Sample enters a disc filter through this half, which closes the housing over the disc. Heights are from the disc's underside, z = 0, up toward the inlet.

- Outlet half: shelf at z = 0.7, 25.4 to 27.7 mm across, inside an upward-flaring wall; pinch land at z = 0, 22.6 to 23.6 mm.
- Disc: 0.16 mm thick, to be squeezed to 0.12. Suction of 1 bar lifts it, and air must still pass.
- A polypropylene ring is injected over the rim: upper lip at z = 2.3, opening 23.2 mm. Its mould shuts on this half inside that.
- Female Luer lock: mouth 4.27 to 4.315 mm, 6% taper, 7.5 mm or deeper; lugs 7.73 to 7.83 mm across, 2.7 to 3.5 wide; hub at most 6.73 for 5.5 mm.
- Proof pressure 13.5 bar; 121 °C autoclave; alcohols.
- At most 0.15 mL above the disc.
- 2,000,000 a year.

Two limits pull on the roof: little liquid under it, and 13.5 bar against it. I keep it 0.24 to 0.54 mm above the disc and put the material outside, as a shallow dome 1.9 mm thick at its foot and 2.9 mm near the collar.

Twenty radial ribs at z = 0.25 stop the disc after 0.09 mm of lift and keep channels open to the throat. They start at three radii, since twenty ribs 0.6 mm wide would merge near the centre.

The rim is 27.6 mm across and plain round, so it fits at any angle. It stops on the shelf while the land stands at z = 0.12. A flat 1.2 mm wide inside the ring's opening gives the mould steel a face to shut on.

The material is medical polypropylene, which the ring fuses to, injection moulded with two slides under the lugs. Below the 8.5 mm socket, a 2 mm throat stops any Luer tip.

The part in build123d (millimetres):

```python
"""Inlet half."""

from math import radians, tan
from build123d import *

DRAFT, STEP_DRAFT = 1.5, 10  # degrees, on walls and on low steps
ROOT_FILLET = 0.2  # inside corners
OPEN_D = 22.6  # 4.0 cm2 of working face
PINCH_D, PINCH_Z = 23.6, 0.12  # a land on each half: they squeeze the membrane by a quarter and dam the ring's melt
SOFT_EDGE = 0.1  # on all that the membrane bears on
STOP_Z = 0.7  # the inlet half's rim closes on a shelf of the outlet half, the stop for the pinch
INLET_RIM_D = 27.6
RIM_D = 29.4
INLET_FACE = 2.3
DOME_D, DOME_TOP, DOME_R = 20.8, 3.5, 45
COLLAR_D, COLLAR_TOP, COLLAR_EDGE = 8.8, 3.8, 0.25
HUB_FILLET = 0.5
MOUTH_Z = 12.8
ROOF_D, ROOF_FILLET = 21.6, 1
ROOF_FOOT, ROOF_TOP = 0.4, 0.7
RIBS = 20
RIB_W, RIB_Z = 0.6, 0.25  # the ribs back the membrane in reverse flow
RIB_STARTS = 1.3, 5.2, 2.6, 5.2  # radii, in turn
SOCKET_DEPTH, THROAT_D = 8.5, 2  # the throat keeps an undersize tip off the membrane
LUER_TAPER = 0.06
MOUTH_D, MOUTH_EDGE = 4.29, 0.25
HUB_D = 6.4
LUG_SPAN, LUG_W, LUG_ROOT, LUG_CREST = 7.8, 3, 1.1, 0.7


def corners(section, *points):
    """The corners of a section at these (radius, z) points."""
    return [section.vertices().sort_by_distance(point)[0] for point in points]


def flank(point, z, angle):
    """Where a wall from this (radius, z) point reaches z, if it leans outward by this angle."""
    return point[0] + abs(z - point[1]) * tan(radians(angle)), z


mouth, hub_top, throat = (MOUTH_D / 2, MOUTH_Z), (HUB_D / 2, MOUTH_Z), (THROAT_D / 2, INLET_FACE)
hub_foot, collar_edge = flank(hub_top, COLLAR_TOP, DRAFT), (COLLAR_D / 2, COLLAR_TOP)
dome_foot, dome_top = (DOME_D / 2, INLET_FACE), (COLLAR_D / 2 + COLLAR_TOP - DOME_TOP, DOME_TOP)
roof_foot, roof_top = (ROOF_D / 2, ROOF_FOOT), flank(throat, ROOF_TOP, DRAFT)
land, rim = ((OPEN_D / 2, PINCH_Z), (PINCH_D / 2, PINCH_Z)), (INLET_RIM_D / 2, STOP_Z)
land_root = flank(land[1], STOP_Z, STEP_DRAFT)
socket_floor = ((MOUTH_D - LUER_TAPER * SOCKET_DEPTH) / 2, MOUTH_Z - SOCKET_DEPTH)
# Radial ribs under the roof, in three lengths
with BuildPart() as ribs:
    with BuildSketch(Plane.XY.offset(RIB_Z)):
        end = (OPEN_D + RIB_W) / 2
        for i, start in enumerate(RIB_STARTS):
            with PolarLocations((start + end) / 2, RIBS // len(RIB_STARTS), i * 360 / RIBS):
                SlotOverall(end - start, RIB_W)
    extrude(amount=ROOF_TOP, taper=-DRAFT)
    fillet(ribs.edges().group_by(Axis.Z)[0], SOFT_EDGE)
with BuildPart() as half:
    # Two lock lugs, with a sloping flank underneath
    with BuildSketch(Plane.YZ):
        Polygon(hub_top, (HUB_D / 2, MOUTH_Z - LUG_ROOT), (LUG_SPAN / 2, MOUTH_Z - LUG_CREST), (LUG_SPAN / 2, MOUTH_Z), align=None)
    revolve()
    with BuildSketch():
        Rectangle(LUG_W, RIM_D)
    extrude(amount=MOUTH_Z, mode=Mode.INTERSECT)
    # Roof, pinch land, rim, dome, collar and hub
    with BuildSketch(Plane.XZ) as section:
        with BuildLine():
            Polyline(dome_top, collar_edge, hub_foot, hub_top, mouth, socket_floor, throat, roof_top, roof_foot,
                     *land, land_root, rim, flank(rim, INLET_FACE, DRAFT), dome_foot)
            RadiusArc(dome_foot, dome_top, -DOME_R)
        make_face()
        fillet(corners(section, hub_foot, dome_top), HUB_FILLET)
        fillet(corners(section, collar_edge), COLLAR_EDGE)
        fillet(corners(section, mouth), MOUTH_EDGE)
        fillet(corners(section, roof_foot), ROOF_FILLET)
        fillet(corners(section, socket_floor, land_root), ROOT_FILLET)
        fillet(corners(section, *land), SOFT_EDGE)
    revolve()
    add(ribs)

result = half.part
```
